This part closes the front of a flat servo motor and bolts it to a robot reducer by a 130 mm square face, a 110 h7 pilot 5 high and four M8 screws on a 145 circle; the reducer's recess is 6 deep, and 16 deep within 70 across. Measured rearward from that face, a 25 x 52 x 15 bearing starts at -3, a 24 x 37 x 7 shaft seal ends at -6.5, a bearing retainer with four M3 screws on a 58 circle lies at 12, and coil heads between radii 34.5 and 50 reach forward to 9. The frame meets it at 10, with a 108 bore 4 deep and four M5 screws on a 128 circle, and a 3 mm spring pin, 3 deep in the flange at x -12, y 58, clocks and earths the two; the bearing brings 2540 N, and 6,000 are needed a year.

The flange has to hold the bearing true to the pilot, and 6,000 a year pay for a die. It is cast in A380 with 0.5 mm of stock, then turned from both sides.

A 5 mm web joins the pilot to a 60 mm hub, which leaves 4 mm of wall round the bearing, but only 1.5 mm beside the retainer's four M3 threads. Ribs stiffen the web and end at 7, clear of the coils. The seal's nose stands 13.5 forward, inside the 16 mm recess, and 3 mm of metal stay ahead of the bearing's relief.

The hub ends at 11.75, so the bearing stands 0.25 proud and the retainer presses on the ring, not on the hub. A spigot of 107.98, 3 long, centres the frame without touching the bottom of its 4 mm register. Pockets in the mounting face, outside a sealing band round the pilot, keep the walls even. The M5 threads run through the flange's 10 mm.

The model, in FreeCAD:

```python
"""Front flange."""

import FreeCAD as App
import Part
from FreeCAD import Vector
from math import cos, radians, sin, tan

PITCH = {2: 0.4, 2.5: 0.45, 3: 0.5, 4: 0.7, 5: 0.8, 6: 1.0}
CLEARANCE = {2: 2.4, 2.5: 2.9, 3: 3.4, 5: 5.5, 8: 9.0}
DRILL_POINT = 140
LEAD_IN = 0.5
CAST_STOCK = 0.5
CAST_FILLET = 1
SPIGOT_PLAY = 0.02  # mean of a finish-turned transition fit, H7/js6, which the M5 screws draw home
FLANGE_W, FLANGE_CORNER_D, FLANGE_T, FLANGE_EDGE_T = 130, 160, 10, 8.5
CORNER_PAD_HALF_ANGLE = 12.5
MOUNT_PCD, SPOT_D, SPOT_DEPTH = 145, 15, 0.3  # spot faces to DIN 974-1
DIAGONALS = (45, 135, 225, 315)
PILOT_D, PILOT_H = 109.98, 5
JACK_R, JACK_ANGLES = 75, (36.5, 216.5)
TAG_Z, TAG_DEPTH, TAG_SINK_D = 4.6, 6, 4.6  # M4 in the top edge
FLANGE_ROOM_D, WEB_T, RIB_T, RIB_TOP_Z = 103, 4.5, 3.5, 7
NOSE_D, NOSE_H, FLANGE_HUB_D, FLANGE_HUB_H = 45, 13.5, 60, 8  # the hub stands out of the web, and the seal's nose out of the hub
SPIGOT_H = 3
SEAL_D = 37
SEAL_SEAT_Z = -6.5
SEAL_LIP_D = 34
FRONT_BEARING = (25, 52, 15, 33.6)  # 6205: bore, outside, width, inner ring
FRONT_BEARING_Z, BEARING_RELIEF_D, BEARING_RELIEF_Z = -3, 45, -5  # 3 of wall stay ahead of the relief
RETAINER_Z = FRONT_BEARING_Z + FRONT_BEARING[2]
FLANGE_HUB_Z = RETAINER_Z - 0.25  # the retainer clamps the ring, even one that is 0.12 narrow
RETAINER_SCREW_R = 29
RETAINER_BOSS_D = 6.2
RETAINER_TAP = 8
CORING_R, CORING_RIM, CORING_Z, CORED_WALL = 58, 3, 4.5, 2.8  # pockets in the mounting face, outside its sealing band
BOND_PIN_AT = (-12, 58)
BOND_PIN_D = 3
BOND_PIN_DEPTHS = (3, 6)
FRAME_R = 61.3
PAD_W = 36
PAD_H = 63.5
BOLT_R = 64
BOLT_ANGLES = (30, 120, 210, 300)
BOSS = (68.7, 9.8, 12.2)  # top radius, width at the top, width at the root
RIB_FILLET = 0.5
FRAME_FRONT_BORE = 108


def polar(r, angle):
    return r * cos(radians(angle)), r * sin(radians(angle))


def round_about(shape, r, angles, z=0):
    """Copies of a shape on a circle, each turned outward."""
    return [shape.transformed(App.Placement(Vector(*polar(r, a), z), App.Rotation(Vector(0, 0, 1), a)).toMatrix())
            for a in angles]


def half_section(*points):
    """Half of a turned section, from (radius, z) points; a third number rounds that corner."""
    corners = [Vector(p[0], 0, p[1]) for p in points]
    count = len(points)
    runs = []
    for i, p in enumerate(points):
        corner = corners[i]
        if len(p) == 3:
            back = (corners[i - 1] - corner).normalize()
            ahead = (corners[(i + 1) % count] - corner).normalize()
            half = back.getAngle(ahead) / 2
            inward = (back + ahead).normalize()
            runs.append((corner + back * (p[2] / tan(half)),
                         corner + inward * (p[2] / sin(half) - p[2]),
                         corner + ahead * (p[2] / tan(half))))
        else:
            runs.append((corner,))
    edges = []
    for i, run in enumerate(runs):
        if len(run) == 3:
            edges.append(Part.Arc(*run).toShape())
        edges.append(Part.makeLine(run[-1], runs[(i + 1) % count][0]))
    return Part.Face(Part.Wire(edges))


def turned(*points):
    return half_section(*points).revolve(Vector(0, 0, 0), Vector(0, 0, 1), 360)


def prism(points, z, height):
    corners = [Vector(x, y, z) for x, y in points]
    return Part.Face(Part.makePolygon(corners + corners[:1])).extrude(Vector(0, 0, height))


def drafted_block(length, width, height, taper):
    """A centred block from z = 0 that narrows toward its end; a negative taper widens it."""
    inset = abs(height) * tan(radians(taper))
    wires = []
    for x, y, z in ((length / 2, width / 2, 0), (length / 2 - inset, width / 2 - inset, height)):
        wires.append(Part.makePolygon([Vector(-x, -y, z), Vector(x, -y, z), Vector(x, y, z),
                                       Vector(-x, y, z), Vector(-x, -y, z)]))
    return Part.makeLoft(wires, True, True)


def drill_point(d):
    return d / 2 / tan(radians(DRILL_POINT / 2))


def drilled_depth(d, depth):
    """Depth of the tap drill's full diameter under a thread of that depth."""
    return depth + 2 * PITCH[d]


def tapped(d, depth):
    """A blind tapped hole from the origin toward -z."""
    core, floor = (d - PITCH[d]) / 2, drilled_depth(d, depth)
    return turned((0, 0), (d / 2, 0), (d / 2, -depth), (core, -depth), (core, -floor),
                  (0, -floor - drill_point(2 * core)))


def drilled(d, depth):
    """A blind drilled hole from the origin toward -z."""
    return turned((0, 0), (d / 2, 0), (d / 2, -depth), (0, -depth - drill_point(d)))


def rib_outline(top_r, top_w, root_w):
    root_r = FRAME_R - 1.3
    return (root_r, -root_w / 2), (top_r, -top_w / 2), (top_r, top_w / 2), (root_r, root_w / 2)


def frame_body(z, height):
    """The frame's outline: a round body with four bolt bosses and a flat pad on top (+y)."""
    body = Part.makeCylinder(FRAME_R, height, Vector(0, 0, z))
    pad = Part.makeBox(PAD_W, PAD_H, height, Vector(-PAD_W / 2, 0, z))
    bosses = round_about(prism(rib_outline(*BOSS), z, height), 0, BOLT_ANGLES)
    body = body.fuse([pad] + bosses).removeSplitter()
    corners = [e for e in body.Edges
               if isinstance(e.Curve, Part.Line)
               and abs(e.CenterOfMass.z - z - height / 2) < 1e-4
               and abs(e.CenterOfMass.y) > 1e-4]
    return body.makeFillet(RIB_FILLET, corners)


FLANGE_HOLES = [(MOUNT_PCD / 2, DIAGONALS, CLEARANCE[8]), (BOLT_R, BOLT_ANGLES, 5 - PITCH[5]), (JACK_R, JACK_ANGLES, 6 - PITCH[6])]  # r, angles, drill


def flange_block(height, taper, inset=0):
    width, corner_r = FLANGE_W - 2 * inset, FLANGE_CORNER_D / 2 - inset
    block = drafted_block(width, width, height, taper)
    return block.common(Part.makeCone(corner_r, corner_r - height * tan(radians(taper)), height))


def flange_coring():
    """The pockets that keep the flange's walls even, between rim, pilot and the bosses of its holes"""
    height, taper = CORING_Z + 1, 3
    draft = height * tan(radians(taper))
    walls = [Part.makeCone(CORING_R, CORING_R + draft, height)]
    for r, angles, drill in FLANGE_HOLES:
        boss_r = drill / 2 + CORED_WALL
        walls += round_about(Part.makeCone(boss_r, boss_r + draft, height), r, angles)
    walls += round_about(drafted_block(FLANGE_W / 4, RIB_T, height, -taper), BOLT_R, BOLT_ANGLES + DIAGONALS)
    walls += round_about(drafted_block(FLANGE_W / 4, 6, height, -taper), BOLT_R, [90])
    pockets = flange_block(height, taper, CORING_RIM)
    for wall in walls:
        pockets = pockets.cut(wall)
    return [pocket.translated(Vector(0, 0, -1)) for pocket in pockets.Solids
            if sum(f.Area for f in pocket.Faces if abs(f.CenterOfMass.z) < 1e-5) > 20]


def flange_casting():
    """The die casting, parted at the mounting face's stock."""
    parting, top, room_r = -CAST_STOCK, FLANGE_T + CAST_STOCK, FLANGE_ROOM_D / 2
    pilot_r, spigot_r = PILOT_D / 2 + CAST_STOCK, FRAME_FRONT_BORE / 2 + CAST_STOCK
    spigot_top, hub_top, hub_r, nose_r = top + SPIGOT_H, FLANGE_HUB_Z + CAST_STOCK, FLANGE_HUB_D / 2, NOSE_D / 2
    bore_r, seal_r, lip_r = (d / 2 - CAST_STOCK for d in (FRONT_BEARING[1], SEAL_D, SEAL_LIP_D))
    casting = flange_block(top - parting, 1.5).translated(Vector(0, 0, parting))
    # the back is relieved between the corner pads and the face that takes the frame
    side = prism([(0, 0), polar(FLANGE_W, CORNER_PAD_HALF_ANGLE - 45), polar(FLANGE_W, 45 - CORNER_PAD_HALF_ANGLE)],
                 FLANGE_EDGE_T, FLANGE_T)
    body = frame_body(FLANGE_EDGE_T, FLANGE_T)
    for sector in round_about(side, 0, (0, 90, 180, 270)):
        casting = casting.cut(sector.cut(body))
    casting = casting.cut(Part.makeCylinder(room_r + 1, 2 * FLANGE_W, Vector(0, 0, -FLANGE_W)))
    # pilot, web, spigot, bearing hub and nose, with their draft
    casting = casting.fuse(turned(
        (pilot_r + 0.2, parting), (pilot_r, -PILOT_H), (room_r + 0.4, -PILOT_H), (room_r, parting, CAST_FILLET),
        (hub_r + 0.4, parting, CAST_FILLET), (hub_r, -FLANGE_HUB_H, 3), (nose_r + 0.3, -FLANGE_HUB_H, CAST_FILLET),
        (nose_r, -NOSE_H - CAST_STOCK), (seal_r, -NOSE_H - CAST_STOCK),
        (seal_r - 0.4, SEAL_SEAT_Z - CAST_STOCK, 0.5), (lip_r, SEAL_SEAT_Z - CAST_STOCK), (lip_r - 0.15, BEARING_RELIEF_Z),
        (lip_r, FRONT_BEARING_Z + CAST_STOCK), (bore_r - 0.6, FRONT_BEARING_Z + CAST_STOCK, 0.5), (bore_r, hub_top),
        (hub_r, hub_top), (hub_r + 0.5, WEB_T, CAST_FILLET), (room_r - 0.5, WEB_T, CAST_FILLET),
        (room_r, spigot_top), (spigot_r, spigot_top), (spigot_r + 0.15, top), (spigot_r + 0.15, WEB_T)))
    boss_r, boss_h = RETAINER_BOSS_D / 2 + 0.4, hub_top - WEB_T
    boss = Part.makeCone(boss_r, boss_r - boss_h * tan(radians(2)), boss_h)
    casting = casting.fuse(round_about(boss, RETAINER_SCREW_R, DIAGONALS, WEB_T))
    rib = drafted_block(room_r - hub_r, RIB_T + 0.5, RIB_TOP_Z - WEB_T, 3)
    casting = casting.fuse(round_about(rib, (hub_r + room_r) / 2 + 1, DIAGONALS, WEB_T))
    rib = drafted_block(room_r - hub_r + 3, RIB_T + 0.5, -3.5, 3)
    casting = casting.fuse(round_about(rib, (hub_r + room_r) / 2, DIAGONALS, parting))
    return casting.removeSplitter().cut(flange_coring())


out, c = FLANGE_CORNER_D, LEAD_IN
pilot_r, spigot_r, bore_r, seal_r = PILOT_D / 2, (FRAME_FRONT_BORE - SPIGOT_PLAY) / 2, FRONT_BEARING[1] / 2, SEAL_D / 2
spigot_top, room_r = FLANGE_T + SPIGOT_H, FLANGE_ROOM_D / 2
flange = flange_casting()
# mounting face and pilot
flange = flange.cut(turned((out, 0), (pilot_r, 0), (pilot_r, c - PILOT_H), (pilot_r - c, -PILOT_H),
                           (pilot_r - c, -out), (out, -out)))
# frame face, spigot and hub end
flange = flange.cut(turned((out, FLANGE_T), (spigot_r, FLANGE_T), (spigot_r, spigot_top - c), (spigot_r - c, spigot_top),
                           (room_r - 2, spigot_top), (room_r - 2, FLANGE_HUB_Z), (0, FLANGE_HUB_Z), (0, out), (out, out)))
# bearing seat, relief and seal seat
flange = flange.cut(turned((0, FLANGE_HUB_Z), (bore_r + c, FLANGE_HUB_Z), (bore_r, FLANGE_HUB_Z - c), (bore_r, FRONT_BEARING_Z),
                           (BEARING_RELIEF_D / 2, FRONT_BEARING_Z), (BEARING_RELIEF_D / 2, BEARING_RELIEF_Z),
                           (SEAL_LIP_D / 2, BEARING_RELIEF_Z), (SEAL_LIP_D / 2, SEAL_SEAT_Z), (seal_r, SEAL_SEAT_Z),
                           (seal_r, c - NOSE_H), (seal_r + c, -NOSE_H), (NOSE_D, -NOSE_H), (NOSE_D, -out), (0, -out)))

through = 2 * FLANGE_T
holes = round_about(Part.makeCylinder(CLEARANCE[8] / 2, through), MOUNT_PCD / 2, DIAGONALS, FLANGE_T - through)
holes += round_about(Part.makeCylinder(SPOT_D / 2, SPOT_DEPTH), MOUNT_PCD / 2, DIAGONALS, FLANGE_T - SPOT_DEPTH)
holes += round_about(Part.makeCylinder(5 / 2, through), BOLT_R, BOLT_ANGLES, FLANGE_T - through)
holes += round_about(Part.makeCylinder(6 / 2, through), JACK_R, JACK_ANGLES, FLANGE_T - through)
holes.append(drilled(BOND_PIN_D, BOND_PIN_DEPTHS[0]).translated(Vector(*BOND_PIN_AT, FLANGE_T)))
holes += round_about(tapped(3, RETAINER_TAP), RETAINER_SCREW_R, DIAGONALS, FLANGE_HUB_Z)

# the tag's hole looks up (+y)
tag = App.Placement(Vector(0, FLANGE_W / 2, TAG_Z), App.Rotation(Vector(1, 0, 0), -90)).toMatrix()
sink = Part.makeCone(0, TAG_SINK_D / 2, TAG_SINK_D / 2, Vector(0, 0, -TAG_SINK_D / 2))
holes += [tapped(4, TAG_DEPTH).transformed(tag), sink.transformed(tag)]
for hole in holes:
    flange = flange.cut(hole)

result = flange.removeSplitter()
Part.show(result)
```
